- Links the upper and lower core clamps of a dry-type transformer, along the front or rear of an outer leg. It holds the upper clamp down on the coils, carries the lower clamp when core and coils are slung from above, and earths the upper clamp.
- Datum: the seat, which is the common plane of the two clamps' outer faces, and the lower bolt.
- Bolts: two M8, 426 mm apart, one above the other.
- Room between them: the leg lies 5 mm behind the seat and the coil tube 3 mm in front of it. Wedges to left and right leave 30 mm, centred on the bolts.
- Load: 650 N tension in a lift at twice the weight.
- Heat: inside a coil with class 220 insulation; varnished and baked in place.
- 1,600 a year.

The strap must run through a hot, narrow gap inside the coil, take 650 N and conduct to earth. Flat S235 steel does all of that. It is laser cut from 2 mm sheet and zinc plated, so the bolted ends stay conductive.

The gap sets the section. In front of the seat there are only 3 mm, so 2 mm of steel leaves 1 mm to the coil tube; a 3 mm strap would touch it. A width of 25 mm leaves 2.5 mm to the wedges on each side.

That is ample for the load. At a bolt hole the stress is 650 / ((25 − 8.4) × 2) = 20 MPa, against a yield of 235 MPa.

The holes are 426 mm apart and only 0.4 mm larger than the bolts, which limits how far the clamps can shift before the strap pulls. The ends extend 13 mm past the hole centres, and the corners are rounded to 3 mm.

CAD program (build123d, mm):

```python
"""Tie strap."""

from functools import cache
from build123d import *

CORNER_R = 3
TIE_W, TIE_T, TIE_END = 25, 2, 13  # straps along the outer legs
TIE_BOLT_Z = (267, 693)
CLOSE = {6: 6.4, 8: 8.4, 10: 10.5}  # close-fitting bolt holes, by thread


@cache
def make_tie_strap():
    """Holds the upper clamp down on the coils, and carries core and coils when it is slung by that clamp. Origin in the lower hole."""
    span = TIE_BOLT_Z[1] - TIE_BOLT_Z[0]
    with BuildPart() as strap:
        with BuildSketch(Plane.XZ), Locations((0, span / 2)):
            RectangleRounded(TIE_W, span + 2 * TIE_END, CORNER_R)
            with GridLocations(0, span, 1, 2):
                Circle(CLOSE[8] / 2, mode=Mode.SUBTRACT)
        extrude(amount=TIE_T)
    return strap.part


result = make_tie_strap()
```
